This part is the rear wall, floor and front of a cold chamber. Flat plates, 430 mm apart inside, close its ends.

Datum: rear edge of the casing floor's top face, mid-width; x forward, z up. The casing floor is level to x = 460, then rises at 25°. The casing's front wall leans forward 15° through x = 735, z = 254. The roof's underside starts at x = 0, z = 451 and falls 15°. The foam between liner and casing should be about 40 mm thick, nowhere under 30.

An evaporator case, 330 mm wide, meets the rear wall at x = 54. Thaw water must run to a drain tube, 15.9 mm outside and 12.7 inside, at x = 412, y = -175; its plug has an 11.8 mm spigot. Pipes of 12.7, 2.4 and 7.9 mm pass down at x = 84, y = -168, 192 and 207.

It sees -35 to 30 °C, water and 70% ethanol. 150 a year.

A single bent sheet gives rear wall, floor, slope and front, so the only long seams are at the two ends. I use 304 stainless, 1.21 mm thick, laser cut: it welds well and stands the water and ethanol. The three bends have a 2 mm inside radius that a cloth can follow.

The floor falls 2° forward, which is 358 x sin 2° = 12.5 mm from the rear wall to the drain. The foam below thins from 43 mm to 30 mm. A 4° fall would leave about 18 mm, too little.

Just past the drain the sheet turns up at 25°, parallel to the casing. That keeps 40 mm of foam there and sends water back toward the drain. The bend itself is the lowest line, 17 mm past the drain's centre and 11 x sin 2° = 0.4 mm below the hole's front edge, so a millilitre or so stays along it and must be wiped up with a cloth after a thaw. The front then stands square to the roof.

The drain hole is 12 mm. It passes the 11.8 mm spigot, and its edge carries the plug's shoulder. The pipe holes are 0.6 mm over their pipes, to be sealed afterwards.

The part in OpenSCAD (millimetres):

```openscad
// Liner. Heights are from the ground: the casing floor's underside is at SEAM, and its top face, the datum, at z = 521.52.

$fn = 96;

DEPTH = 460;
STAINLESS = 1.21;
BEND = 2;
SEAM = 520;
BELLY_ANGLE = 25;
SLOPE = 15;
DECK = 1000;  // height at x = 0 of the underside of the deck, the sheet on top of the roof's foam; it falls forward by SLOPE
CHAMBER_HALF = 215;
CHAMBER_REAR = 54;
CHAMBER_FLOOR = 566;
CHAMBER_FRONT = 722;
ROOF = 25;
FALL = 2;  // of the floor, toward its drain
DRAIN = [358, -175];  // on the floor, from its rear edge
COIL_X = 84;
LINE_D = 7.938;
CAPILLARY_D = 2.4;
SUCTION_Y = 207;
CAPILLARY_Y = 192;
DOWNPIPE_Y = -168;
DOWNPIPE_D = 12.7;
FLOOR_HOLES = [[SUCTION_Y, LINE_D], [CAPILLARY_Y, CAPILLARY_D], [DOWNPIPE_Y, DOWNPIPE_D]];
eps = 0.1;

function unit(v) = v / norm(v);

// The points of the arc of radius r that rounds corner p.
function corner(before, p, after, r) =
    let (
        a = unit(before - p),
        b = unit(after - p),
        half = acos(a * b) / 2,
        centre = p + unit(a + b) * r / sin(half),
        start = p + a * r / tan(half) - centre,
        from = atan2(start.y, start.x),
        sweep = sign(cross(-a, b)) * (180 - 2 * half),
        n = ceil(abs(sweep) * $fn / 360)
    )
    [for (i = [0:n]) centre + r * [cos(from + sweep * i / n), sin(from + sweep * i / n)]];

// A polyline with its inner corners rounded.
function rounded_line(line, r) =
    let (last = len(line) - 1)
    [
        line[0],
        for (i = [1:last - 1]) each corner(line[i - 1], line[i], line[i + 1], r),
        line[last]
    ];

// The polyline that lies t to the left of line.
function beside(line, t) =
    let (
        last = len(line) - 2,
        normals = [for (i = [0:last]) let (w = unit(line[i + 1] - line[i])) [-w.y, w.x]]
    )
    [for (i = [0:last + 1])
        let (a = normals[max(i - 1, 0)], b = normals[min(i, last)])
        line[i] + (a + b) * t / (1 + a * b)];

// The section of a sheet folded to the left along line, with its thickness to the right.
module folded(line, t, r = BEND) {
    near = rounded_line(line, r);
    far = rounded_line(beside(line, -t), r + t);
    polygon(concat(near, [for (i = [len(far) - 1:-1:0]) far[i]]));
}

function on_deck(x, z) =
    [x * cos(SLOPE) + z * sin(SLOPE), DECK - x * sin(SLOPE) + z * cos(SLOPE)];

// Where the lines ab and cd cross.
function meet(a, b, c, d) =
    let (u = b - a, v = d - c, w = c - a)
    a + u * cross(w, v) / cross(u, v);

// Rear wall, floor, slope (gap inside the casing's outer face) and front wall, up to top in the deck's frame.
function tub(rear, floor_z, fall, gap, front, top) =
    let (
        slope = beside([[DEPTH, SEAM], [DEPTH + cos(BELLY_ANGLE), SEAM + sin(BELLY_ANGLE)]], gap),
        rim = [on_deck(0, top), on_deck(front, top)],
        wall = [on_deck(front, 0), on_deck(front, -1)]
    )
    [
        meet([rear, 0], [rear, 1], rim[0], rim[1]),
        [rear, floor_z],
        meet([rear, floor_z], [rear + cos(fall), floor_z - sin(fall)], slope[0], slope[1]),
        meet(slope[0], slope[1], wall[0], wall[1]),
        rim[1]
    ];

LINER = tub(CHAMBER_REAR, CHAMBER_FLOOR, FALL, 43, CHAMBER_FRONT, -ROOF - STAINLESS);

module floor_hole(x, y, d) {
    translate([x, y, -STAINLESS - eps])
        cylinder(d = d, h = STAINLESS + 2 * eps);
}

difference() {
    rotate([90, 0, 0])
        linear_extrude(2 * CHAMBER_HALF, center = true)
            folded(LINER, STAINLESS);

    translate([CHAMBER_REAR, 0, CHAMBER_FLOOR])
        rotate([0, FALL, 0]) {
            floor_hole(DRAIN.x, DRAIN.y, 12);
            for (hole = FLOOR_HOLES)
                floor_hole(COIL_X - CHAMBER_REAR, hole[0], hole[1] + 0.6);  // the gaps are stopped with silicone
        }
}
```
